A drone's landing skid is a 28 mm tube. A saddle sits on top of it and holds a cross brace; this piece closes the joint from below. Datum: the tube's axis.
- The saddle's underside lies 0.75 mm above the axis and measures about 54 mm across the tube by 38 mm along it, with 6 mm corners.
- Two 4.2 × 19 mm tapping screws come up from below, 21.5 mm either side of the axis, into holes 14.5 mm deep in the saddle.
- Tightening must grip the tube.
- The ground is 22 mm below the axis, and the piece must stay clear of it.
- In a 2 g landing the brace pulls 100 N sideways, 28 mm above the axis.
- Mud, pesticide and knocks from stones. 2,000 a year.

At 2,000 a year a simple two-part mould suits this, in PA6-GF30 for stiffness and chemical resistance. It parts at the flat lugs, and the half-round seat pulls straight out because it is less than half a circle.

The top face lies 0.75 mm below the tube's axis. That leaves a 1.5 mm gap to the saddle, so the screws squeeze the tube before the faces can meet. The lugs are 4 mm thick, which leaves 19 − 4 − 1.5 = 13.5 mm of screw in the saddle.

Under the tube the wall is 3 mm, so the lowest point stays 5 mm off the ground. The landing pull tips the joint with 100 × 28 = 2.8 N m, or 65 N between screws 43 mm apart. Two ribs, 10 mm either side of the screws' line, tie the lugs to the barrel and leave the screw heads free.

The part in CadQuery (millimetres):

```python
"""Knee cap."""

import cadquery as cq

DRAFT = 1
CLAMP_SLIT = 1.5
LEG_D = 28
KNEE_W = 54
KNEE_L = 38
KNEE_WALL = 3
KNEE_LUG = 4.75
KNEE_SCREW_X = 21.5


def skid_seat():
    return cq.Workplane("XZ").circle(LEG_D / 2).extrude(2 * KNEE_L, both=True)


def knee_plan():
    return cq.Sketch().rect(KNEE_L, KNEE_W).vertices().fillet(6)


r = LEG_D / 2 + KNEE_WALL
cap = (
    cq.Workplane("XY")
    .box(KNEE_W, KNEE_L, KNEE_LUG, centered=(True, True, False))
    .translate((0, 0, -KNEE_LUG))
    .union(cq.Workplane("XZ").circle(r).extrude(KNEE_L / 2, both=True))
)
cap = (
    cap.edges("|Y")
    .edges(cq.selectors.BoxSelector((-r, -KNEE_L, -KNEE_LUG - 0.01), (r, KNEE_L, -KNEE_LUG + 0.01)))
    .fillet(1.5)
)

for y in (-10, 10):
    rib = (
        cq.Workplane("XY", origin=(0, y, 1 - KNEE_LUG))
        .rect(KNEE_W - 1, 2.4)
        .workplane(offset=(3 - r) - (1 - KNEE_LUG))
        .rect(16, 2)
        .loft(ruled=True)
    )
    cap = cap.union(rib)

envelope = (
    cq.Workplane("YX", origin=(0, 0, -CLAMP_SLIT / 2))
    .placeSketch(knee_plan())
    .extrude(r, taper=DRAFT)
)
screw_holes = (
    cq.Workplane("XY", origin=(0, 0, 0.5))
    .pushPoints([(KNEE_SCREW_X, 0), (-KNEE_SCREW_X, 0)])
    .circle(4.6 / 2)
    .extrude(-(KNEE_LUG + 1.5))
)

result = cap.intersect(envelope).cut(skid_seat()).cut(screw_holes)
```
